- Drives a robot head in and out over 120 mm by a toothed rack.
- Datum: the motor's mounting face.
- Motor shaft: 5 mm across and 24 mm long, with a flat 0.5 mm deep on its last 15 mm.
- Rack: module 1, 20 degrees. Its pitch line is 9 mm from the shaft's axis, and its teeth stand from 19 to 33 mm above the datum.
- The motor hangs under a plate 17 mm thick. Motor and pinion are put in together from below, through a 22.2 mm hole.
- Motor torque is at most 0.18 N m, and the direction reverses often.
- Dry indoor air, occasional ethanol vapour. 60 a year.

A pitch line 9 mm from the shaft and module 1 fix 18 teeth and an outside diameter of 20 mm. That passes the 22.2 mm hole with 1.1 mm all round.

The rack starts above the plate, so the teeth sit at the top of a long hub: 11 mm of hub, then 8 mm of teeth. With the hub's end 7 mm above the motor face, the teeth clear the plate by 1 mm and overlap the rack by 7 mm. The force is 0.18 N m / 9 mm = 20 N, which gives about 20 / (7 x 1 x 0.3) = 10 MPa at the tooth root.

The blank is turned from stainless 303 and hobbed. The hub is 14 mm across, below the 15.5 mm root circle, so the hob runs out freely. An M3 set screw in the hub meets the shaft's flat. Each tooth is 0.08 mm thin for backlash.

The part in FreeCAD (millimetres):

```python
"""Reach pinion. z = 0 is the hub's lower end, 7 mm above the motor's mounting face."""

import math
import FreeCAD as App
import Part
from FreeCAD import Vector

UP = Vector(0, 0, 1)
EAST = Vector(1, 0, 0)
REACH_GEAR = (1, 18)
BACKLASH = 0.08
REACH_PINION = [(2.5, 0), (7, 0), (7, 11), (10, 11), (10, 19), (2.5, 19)]


def turned(profile):
    # Drawn along +y, where the seam falls in a tooth gap
    points = [Vector(0, r, z) for r, z in profile]
    face = Part.Face(Part.makePolygon(points + points[:1]))
    return face.revolve(Vector(0, 0, 0), UP, 360)


profile = REACH_PINION
module, teeth = REACH_GEAR
base = module * teeth / 2 * math.cos(math.radians(20))


def involute(r):
    return math.sqrt(max(r * r / base ** 2 - 1, 0)) - math.acos(min(base / r, 1))


def half(r):
    return (math.pi / 2 - BACKLASH) / teeth + involute(module * teeth / 2) - involute(r)


radii = [module * (teeth / 2 + h) for h in (-1.25, -0.6, -0.2, 0.2, 0.6, 1, 1.3)]
flanks = [(r, math.pi / teeth + side * (half(r) - math.pi / teeth))
          for side, rs in ((1, radii[::-1]), (-1, radii)) for r in rs]

points = [Vector(r * math.cos(a), r * math.sin(a), profile[2][1]) for r, a in flanks]
gap = Part.Face(Part.makePolygon(points + points[:1])).extrude(UP * profile[-1][1])
gaps = [gap.rotated(Vector(0, 0, 0), UP, i * 360 / teeth) for i in range(teeth)]

hole = Part.makeCylinder(3 / 2, profile[1][0], Vector(profile[1][0], 0, profile[2][1] - 3), -EAST)

result = turned(profile).cut(gaps).cut(hole)
Part.show(result)
```
